Covers the motor end of a bench-top stage. Datum: screw axis and rail end; x runs toward the motor, in mm.
- Inside: bearing housing to x = 19, 60 wide, 15.7 above the axis; motor seat to 64, 20 above, with M2.5 threads in its top at x = 25.5 and 50.5, ±20; motor, 42 square, to 111; encoder, 28 across with ears 19.8 above and below the axis, to 125. The sockets of motor and encoder reach 27.5 out, one on each side.
- Connectors at x = 60, 5 below the axis, faces 40.8 out: flanges 39.2 x 12.5 on the right, seen from the motor toward the table, 30.8 x 12.5 on the left. Plugs must reach them.
- Joins covers 87 wide: side covers from 21.5 below to 8 above, starting at x = 0; top cover, its edges from 13.2 to 17.7 above, starting at 5.9.
- A table passes 19.7 above as far as x = 6, and 6.17 over the housing's side edges, where the table's relief has round corners; its raised end, 23.7 above, reaches 13. There it meets its bumpers, which a blow may squeeze by 3.5, and it must clear the housing then too.
- Hand load 50 N. Clean room. 150 a year.

At 150 a year a casting die would not pay, so the housing is pocketed from 6061-T6 billet and anodised. It is 129 long and 87 wide, in line with the covers.

The table keeps the roof low. The roof lies 22.7 above the axis, with a pocket over the motor that leaves 0.3 of air and 1.4 of metal. Toward the table, a bevel drops 5 over a length of 9 to the top cover's height, so the table's end passes over it. With the bumpers squeezed by 3.5, the table's lower part reaches x = 9.5, where the bevel is 19.64 high: only 0.05 is left. Over the side edges it reaches 9.67, where the bevel is 19.74 high, so there the table strikes the housing by 0.04 and the need is missed. The bevel must start at x = 17 instead of 15 (BEVEL_X = -317) and drop 5 over 11; it is then 19.37 high at 9.67, which leaves 0.33.

The roof rests on the motor seat and takes four countersunk M2.5 screws there. The side walls are 2 thick. Pocket corners of R8.5 let a stout cutter reach the depth.

Windows 18 high, 45 and 37 wide, leave about 3 round each connector flange for the plugs' hoods. A slot in each side carries on the gap between the covers.

The part in CadQuery (millimetres):

```python
"""Motor housing, drawn where it sits in the stage: x = 0 is mid stage and z = 0 the bench.

The rail end is at x = -300 and the motor lies toward -x, so the brief's x is -300 - x here; its heights count from z = 28.
"""

import math
import cadquery as cq

SIDES = (-1, 1)
M25_CLEAR = 2.9
EDGE = 0.6
SEAM = 0.1
SINK_D = 5
AXIS_Z = 28  # height of the screw
BASE_L = 600
BASE_W = 120
RAIL_END = BASE_L / 2
BODY_Y = 43.5
SKIRT_Z = 6.5
SLOT_BOTTOM = 36
SLOT_TOP = 41.2
COVER_TOP = 45.7
COVER_X = -306
SIDE_LIP_Y = 37.5
REAR_X, REAR_R, HOUSING_TOP, BEVEL_X, SLOT_X, RECESS_W, RECESS_DEPTH = -429, 14, 50.7, -315, -330, 60, 0.4
HOUSING_BOLTS = [(x, s * 20) for x in (-325.5, -350.5) for s in SIDES]
PORT_X, PORT_Z, WINDOW_H = -360, 23, 18
WINDOW_W = {-1: 45, 1: 37}  # by side
WINDOW_R = 1  # corners of windows and slots
WALL, POCKET_R, CHEEK_X, RAMP_X, BROW_X, BROW_Z = 2, 8.5, -329, -336, -318, 43.9
MOTOR_ROOM_X, MOTOR_ROOM_L, MOTOR_ROOM_W, MOTOR_ROOM_Z = -387.5, 53, 48, 49.3
SEAT_H = 40
SEAT_TOP = AXIS_Z + SEAT_H / 2


def both_sides(half):
    """Corners on the +v side, completed by their mirror images in v."""
    return half + [(u, -v, *r) for u, v, *r in reversed(half)]


def slab(corners, z0, z1):
    """An outline through corners (x, y) or (x, y, radius), drawn from z0 to z1."""
    body = (
        cq.Workplane("XY", origin=(0, 0, z0))
        .polyline([corner[:2] for corner in corners])
        .close()
        .extrude(z1 - z0)
    )
    for x, y, radius in (corner for corner in corners if len(corner) > 2):
        upright = cq.selectors.NearestToPointSelector((x, y, (z0 + z1) / 2))
        body = body.edges(upright).fillet(radius)
    return body


HOUSING_PLAN = both_sides([(REAR_X, BODY_Y, REAR_R), (-RAIL_END - SEAM, BODY_Y)])
HOUSING_INSIDE = [(REAR_X + WALL, BODY_Y - WALL, REAR_R - WALL), (RAMP_X, BODY_Y - WALL, POCKET_R), (CHEEK_X, SIDE_LIP_Y, WALL)]
HOUSING_ROOM = both_sides(HOUSING_INSIDE + [(BROW_X, SIDE_LIP_Y, POCKET_R)])
HOUSING_MOUTH = both_sides(HOUSING_INSIDE + [(2 * POCKET_R - RAIL_END, SIDE_LIP_Y)])
BEVEL_L = math.hypot(HOUSING_TOP - COVER_TOP, COVER_X - BEVEL_X)
BEVEL = cq.Plane(
    origin=(BEVEL_X, 0, HOUSING_TOP),
    xDir=(COVER_X - BEVEL_X, 0, COVER_TOP - HOUSING_TOP),
    normal=(HOUSING_TOP - COVER_TOP, 0, COVER_X - BEVEL_X),
)
SLOT_EDGE_Z, SLOT_EDGE_L = SLOT_BOTTOM + 0.5, -RAIL_END - SLOT_X  # the side cover's chamfer runs on along the slot's lower edge

front = COVER_X - SEAM
housing = slab(HOUSING_PLAN, SKIRT_Z, HOUSING_TOP)
housing = housing.faces(">Z").edges("not >X").chamfer(EDGE)

# bevel toward the cover, with its recess and chamfered sides
housing = housing.cut(
    cq.Workplane(BEVEL).center(BEVEL_L, 0).box(4 * BEVEL_L, BASE_W, BEVEL_L, centered=(True, True, False))
)
housing = housing.cut(
    cq.Workplane(BEVEL).center(BEVEL_L / 2, 0).box(3 * BEVEL_L, RECESS_W, 2 * RECESS_DEPTH)
)
for side in SIDES:
    housing = housing.cut(
        cq.Workplane(BEVEL)
        .transformed(rotate=(45, 0, 0), offset=(0, side * BODY_Y, 0))
        .box(3 * BEVEL_L, EDGE * math.sqrt(2), EDGE * math.sqrt(2))
    )
housing = housing.cut(
    cq.Workplane("XY", origin=(front, -BODY_Y, SLOT_BOTTOM))
    .box(-RAIL_END - front, 2 * BODY_Y, HOUSING_TOP - SLOT_BOTTOM, centered=False)
)

# inside
housing = housing.cut(slab(HOUSING_MOUTH, SKIRT_Z, BROW_Z))
housing = housing.cut(slab(HOUSING_ROOM, SKIRT_Z, SEAT_TOP))
housing = housing.cut(
    cq.Workplane("XY", origin=(MOTOR_ROOM_X, 0, SEAT_TOP))
    .rect(MOTOR_ROOM_L, MOTOR_ROOM_W)
    .extrude(MOTOR_ROOM_Z - SEAT_TOP)
    .edges("|Z")
    .fillet(POCKET_R)
)

# windows and slots
housing = housing.cut(
    cq.Workplane("XY", origin=(SLOT_X, -BODY_Y, SLOT_BOTTOM))
    .box(-SLOT_X, 2 * BODY_Y, SLOT_TOP - SLOT_BOTTOM, centered=False)
    .edges("|Y")
    .fillet(WINDOW_R)
)
slot_edge_w = 2 * (SLOT_EDGE_Z - SLOT_BOTTOM + EDGE)
for side in SIDES:
    housing = housing.cut(
        cq.Workplane("XZ", origin=(PORT_X, 0, PORT_Z))
        .rect(WINDOW_W[side], WINDOW_H)
        .extrude(-side * BODY_Y)
        .edges("|Y")
        .fillet(WINDOW_R)
    )
    inward = cq.Plane(
        origin=(SLOT_X + WINDOW_R + SLOT_EDGE_L / 2, side * BODY_Y, SLOT_EDGE_Z),
        xDir=(1, 0, 0),
        normal=(0, -side, 0),
    )
    housing = housing.cut(
        cq.Workplane(inward).slot2D(SLOT_EDGE_L + slot_edge_w, slot_edge_w).extrude(WINDOW_R, taper=45)
    )

housing = (
    housing.copyWorkplane(cq.Workplane("XY", origin=(0, 0, HOUSING_TOP)))
    .pushPoints(HOUSING_BOLTS)
    .cskHole(M25_CLEAR, SINK_D, 90)
)

result = housing
```
